This plate closes the front of a prosthetic hand's base and carries palm and thumb; 20 are needed a year. From the wrist axis on its front face (y across, z up, mm), M3 screws from behind join it to a 13 mm layer at y ±23, z -27 and 18, to the palm at y -9 and 16.5, z 10 and 27.5, and to the thumb's hinge at y -2.5 and 9, z -40.5 and -22; two 3 mm dowels stand 3.2 mm out of the layer at y ±23, z -14, and a cable holder's toe, 5.6 x 2.2 mm, enters its rear 3 mm deep from y 7.8, z 31.5. A 3 mm lever sweeps through from z -12 to 22, in an upright plane that crosses the front face at y 5, 30° off square, toward +y behind it; its 6.2 mm wide joint dips 4 mm in between z 1 and 16. The palm has a 6.6 mm slot in that plane, open above up to z 32.2. The thumb takes 30 N, down or sideways, 110 mm ahead.

The thumb sets the load: 30 N × 110 mm pulls 178 N on one pair of hinge screws when it acts down, over 18.5 mm, and 287 N when it acts sideways, over 11.5 mm; that is 5.4 MPa under each head. A 6 mm PETG plate, 62 × 99 mm and printed flat, spreads that under countersunk heads on its rear face.

The lever's window is a slanted slot 3.8 mm wide, 0.4 mm clear on each side. It widens to 6.6 mm where the joint dips in. A key 6.4 mm wide stands out of the front face into the palm's slot; it locates the palm sideways and roofs the slot.

The four stack screws end in hexagonal nut pockets in the front face, so the nuts need no spanner. The dowel holes are reamed to 3.05 mm for a slip fit, and the toe has its own seat. Where little load passes, pockets from behind save weight and leave a 2 mm skin in front.

The part in CadQuery (millimetres):

```python
"""Front plate."""

import cadquery as cq
from math import acos, atan2, cos, degrees, dist, radians, sin, tan


def polar(r, angle, at=(0, 0)):
    return at[0] + r * cos(radians(angle)), at[1] + r * sin(radians(angle))


def bearing(a, b):
    return degrees(atan2(b[1] - a[1], b[0] - a[0]))


GAP = 0.2  # between printed faces that slide
M3_HOLE = 3.4
SINK_D = 6.72  # ISO 10642 M3 head
NUT_POCKET = 5.6
NUT_T = 2.4
PIN_D = 3  # dowels
PIN_PLAY = 0.05
LEAD = 0.4  # lead-in and edge chamfers
SHEET, THIN_SHEET, SHEET_GAP = 3, 1.5, 0.1  # the drive is stainless plates, a thick one between two thin ones
CORE_W = SHEET + 2 * (SHEET_GAP + THIN_SHEET)
PLATE_T, LAYER_T = 6, 13
PLATE_W, PLATE_R = 62, 20  # width
FRONT_Z = (-63.5, 35.5)
POCKET_SKIN, POCKET_R = 2, 2  # pockets lighten the stack where it carries little: what they leave outside, and their corners
FRONT_POCKETS = [((-26.5, -20), (-9.5, 12)), ((-18, -9), (-34, 3.5)), ((-7, 0), (-15.5, 3.5)), ((13, 19), (-16, 3.5)), ((21, 26.5), (-9.5, 12))]
WINDOW_FAR = 4.6  # far side of the drive's window in the front plate, from the finger's plane
STACK_SCREWS = [(y, z) for y in (-23, 23) for z in (-27, 18)]
STACK_PINS, STACK_PIN_L = [(y, -14) for y in (-23, 23)], 16  # locate the layer on the front plate
FINGER_YAW, FINGER_Y, FINGER_OUT, FINGER_Z = 30, 5, 26, 46.7
ROOT_SWING = 70.5  # from the open stop until the tip meets the palm
SUPPORT_Z = (-50, -14.5)
SUPPORT_SCREWS = [(y, z) for y in (-9, 16.5) for z in (10, 27.5)]
KEY_END = -19.5
KEY_H = 3
CRANK_PIN = polar(9, 188)
FULCRUM = (-14.5, -43)
LEVER_TILT, LEVER_PIN = 31.5, polar(11.5, 143.5)  # the lever's droop when open, and its pin for the push links, from the fulcrum
LEVER_R, LEVER_L = 4, 32
PRONG_TOP = 5.8
PUSH_EYE_R = 3
CABLE_X = -12
BAR_HEAD = 14.6
RESERVE = 2.3
RETAINER_W = 8.2
RETAINER_R = 0.6
RETAINER_TOE = (5.6, 2.2, -3)
HINGE_AT = (8.9, -10.5, -32)
LEAF_SCREWS = [(y, z) for y in (8, 19.5) for z in (-8.5, 10)]
LEAF_SINK = 0.8


def face(x=0):
    """The workplane of a plate's outline at x; it looks toward +x."""
    return cq.Workplane("YZ", origin=(x, 0, 0))


def middle(span):
    return (span[0] + span[1]) / 2


def area(workplane, across, up):
    """A rectangle between two spans."""
    return workplane.moveTo(middle(across), middle(up)).rect(abs(across[1] - across[0]), abs(up[1] - up[0]))


def drilled(body, x, points, d, depth, mouth=0):
    """The body with holes that go in from the rear at x, with a conical mouth."""
    rear = cq.Plane(origin=(x, 0, 0), xDir=(0, -1, 0), normal=(-1, 0, 0))
    return (
        body.copyWorkplane(cq.Workplane(rear))
        .pushPoints([(-y, z) for y, z in points])
        .cskHole(d, mouth or d + 2 * LEAD, 90, depth)
    )


def turned_by(point, angle, at=(0, 0)):
    return polar(point[1], angle + 90, polar(point[0], angle, at))


def drive(root):
    """How far the lever has risen when the root has turned so far."""
    k, arm = turned_by(CRANK_PIN, -root), dist((0, 0), LEVER_PIN)
    span = dist(FULCRUM, k)
    way = bearing(FULCRUM, k) + degrees(acos((arm**2 + span**2 - PUSH_L**2) / (2 * arm * span)))
    return bearing(FULCRUM, PUSH_FOOT) - way


PUSH_FOOT = turned_by(LEVER_PIN, LEVER_TILT, FULCRUM)
PUSH_L = dist(PUSH_FOOT, CRANK_PIN)
LEVER_SWING = drive(ROOT_SWING)
LEVER_REACH = FULCRUM[0] + FINGER_OUT - CABLE_X / cos(radians(FINGER_YAW))
STROKE = LEVER_REACH * (tan(radians(LEVER_TILT)) + tan(radians(LEVER_SWING - LEVER_TILT)))
BAR_PIN = (FULCRUM[0] - LEVER_REACH, FULCRUM[1] - LEVER_REACH * tan(radians(LEVER_TILT)))
CABLE_Y, BAR_PIN_Z = FINGER_Y - CABLE_X * tan(radians(FINGER_YAW)), FINGER_Z + BAR_PIN[1]
ROOM_TOP = BAR_PIN_Z + BAR_HEAD + STROKE + RESERVE + GAP
RETAINER_Y = (CABLE_Y - RETAINER_W / 2, CABLE_Y + RETAINER_W / 2)
LEAF_ON_PLATE = [(HINGE_AT[1] + y, HINGE_AT[2] + z) for y, z in LEAF_SCREWS]


def lever_way():
    """The outline of what the lever sweeps behind its fulcrum."""
    low = polar(LEVER_R + GAP, LEVER_TILT - 90, FULCRUM)
    far, top = polar(-LEVER_L, LEVER_TILT, low), BAR_PIN[1] + STROKE + RESERVE + PRONG_TOP
    return [low, far, (far[0], top), (low[0], top)]


finger_plane = cq.Plane(
    origin=(*polar(FINGER_OUT, -FINGER_YAW, (0, FINGER_Y)), FINGER_Z),
    xDir=(*polar(1, -FINGER_YAW), 0),
    normal=(*polar(1, -FINGER_YAW - 90), 0),
)
dip = (PUSH_FOOT[1] - PUSH_EYE_R - 1, PUSH_FOOT[1] + 4 * PUSH_EYE_R)

plate = (
    area(face(), (-PLATE_W / 2, PLATE_W / 2), FRONT_Z)
    .extrude(-PLATE_T)
    .edges("|X")
    .fillet(PLATE_R)
    .faces(">X")
    .edges()
    .chamfer(LEAD)
)

# key that locates the palm support and roofs its slot
key = area(
    cq.Workplane(finger_plane), (-FINGER_OUT - SHEET, KEY_END), (SUPPORT_Z[1] - KEY_H, SUPPORT_Z[1])
).extrude(CORE_W / 2 + GAP / 2, both=True)
plate = plate.union(key)

# window for the lever
window = cq.Workplane(finger_plane).polyline(lever_way()).close().extrude(SHEET / 2 + 2 * GAP, both=True)
plate = plate.cut(window)

# wider where the push links dip into it
link_room = area(
    cq.Workplane(finger_plane), (PUSH_FOOT[0] - PUSH_EYE_R - 2 * GAP, FULCRUM[0]), dip
).extrude(CORE_W / 2 + GAP, both=True)
plate = plate.cut(link_room)

# there its far wall is square to the plate
far_wall = area(face(), (FINGER_Y, FINGER_Y + WINDOW_FAR), [z + FINGER_Z for z in dip]).extrude(-PLATE_T)
plate = plate.cut(far_wall)

# seat of the cable holder's toe, with room at the sides and on top
toe_seat = (
    area(
        face(RETAINER_TOE[2] + 2 * GAP),
        (RETAINER_Y[0] - GAP, RETAINER_Y[0] + RETAINER_TOE[0] + GAP),
        (ROOM_TOP, ROOM_TOP + RETAINER_TOE[1] + GAP),
    )
    .extrude(-PLATE_T)
    .edges("|X")
    .fillet(RETAINER_R)
)
plate = plate.cut(toe_seat)

for across, up in FRONT_POCKETS:
    pocket = area(face(-POCKET_SKIN), across, up).extrude(-PLATE_T).edges("|X").fillet(POCKET_R)
    plate = plate.cut(pocket)

# nut pockets, with a corner up
nuts = (
    face()
    .pushPoints(STACK_SCREWS)
    .polygon(6, NUT_POCKET, circumscribed=True)
    .extrude(-(NUT_T + GAP))
)
plate = plate.cut(nuts)

plate = drilled(plate, -PLATE_T, STACK_SCREWS, M3_HOLE, PLATE_T)
plate = drilled(plate, -PLATE_T, SUPPORT_SCREWS, M3_HOLE, PLATE_T, SINK_D)
plate = drilled(plate, -PLATE_T + LEAF_SINK, LEAF_ON_PLATE, M3_HOLE, PLATE_T, SINK_D)
plate = plate.cut(face(-PLATE_T).pushPoints(LEAF_ON_PLATE).circle(SINK_D / 2).extrude(LEAF_SINK))
plate = drilled(plate, -PLATE_T, STACK_PINS, PIN_D + PIN_PLAY, STACK_PIN_L - LAYER_T + GAP)

result = plate
```
